Inside an adjustable wrench's head, a thumb-turned worm spins on this fixed axle. Distances run along its axis from its outer end.

- Hole in the head: tapped M8×1 from −0.3 to 8 mm; 7 mm bore on to a flat floor at 9.5 mm; then 6 mm reamed.
- Open window from 11 to 31 mm, holding the worm, whose bore is 6 mm.
- Beyond the window, a blind 6 mm hole, full size to 38.5 mm.
- A spring of 6.6 mm inside diameter surrounds the axle near the far wall.
- The rack's 20° flanks push the worm sideways: 27.8 kN × tan 20° = 10.1 kN at the wrench's proof load.
- It must stay put in shaking, come out for service with a common tool, and never stand out of the head.
- Yearly need: 100,000.

The sideways push of 10.1 kN is shared by the window's two walls. If they share it equally, a 5.9 mm section sees 5 kN, or 185 MPa in shear. The worm's tipping and the bending beside the spring add to this and have to be proved by test, so I use 42CrMo4 hardened to 45 HRC.

At this volume the blank is cold headed from wire and the thread rolled, with no undercut. The pin is 37 mm long, so it reaches 6 mm into the far wall and stays clear of the hole's bottom. The 5.9 mm shank has 0.1 mm of play in the reamed holes.

The M8×1 thread is 6.5 mm long. Beyond it a 6.8 mm shoulder passes through the 7 mm bore and tightens on the floor at 9.5 mm. That fixes the depth, so the outer end cannot stand proud. Thread locker holds it against shaking, and a slot 1.2 mm wide and 2 mm deep takes a screwdriver.

The model, in FreeCAD:

```python
"""Worm pin."""

import FreeCAD as App
import Part
from FreeCAD import Vector

PIN_HOLE_D = 6
PIN_PLAY = 0.1
PIN_D = PIN_HOLE_D - PIN_PLAY
PIN_L = 37
PIN_Y = -51
PIN_CHAMFER = 0.5
THREAD_D = 8
THREAD_L = 6.5
DRIVE_W = 1.2
DRIVE_DEPTH = 2
SEAT_Y = -41.5
SHOULDER_D = 6.8

head_r, shoulder_r, seat, r, c = THREAD_D / 2, SHOULDER_D / 2, SEAT_Y - PIN_Y, PIN_D / 2, PIN_CHAMFER
profile = [
    (0, 0), (head_r - c, 0), (head_r, c), (head_r, THREAD_L), (shoulder_r, THREAD_L + head_r - shoulder_r),
    (shoulder_r, seat), (r, seat), (r, PIN_L - c), (r - c, PIN_L), (0, PIN_L), (0, 0),
]
face = Part.Face(Part.makePolygon([Vector(x, 0, z) for x, z in profile]))
pin = face.revolve(Vector(0, 0, 0), Vector(0, 0, 1), 360)
slot = Part.makeBox(2 * THREAD_D, DRIVE_W, 2 * DRIVE_DEPTH, Vector(-THREAD_D, -DRIVE_W / 2, -DRIVE_DEPTH))
pin = pin.cut(slot)

result = pin
Part.show(result)
```
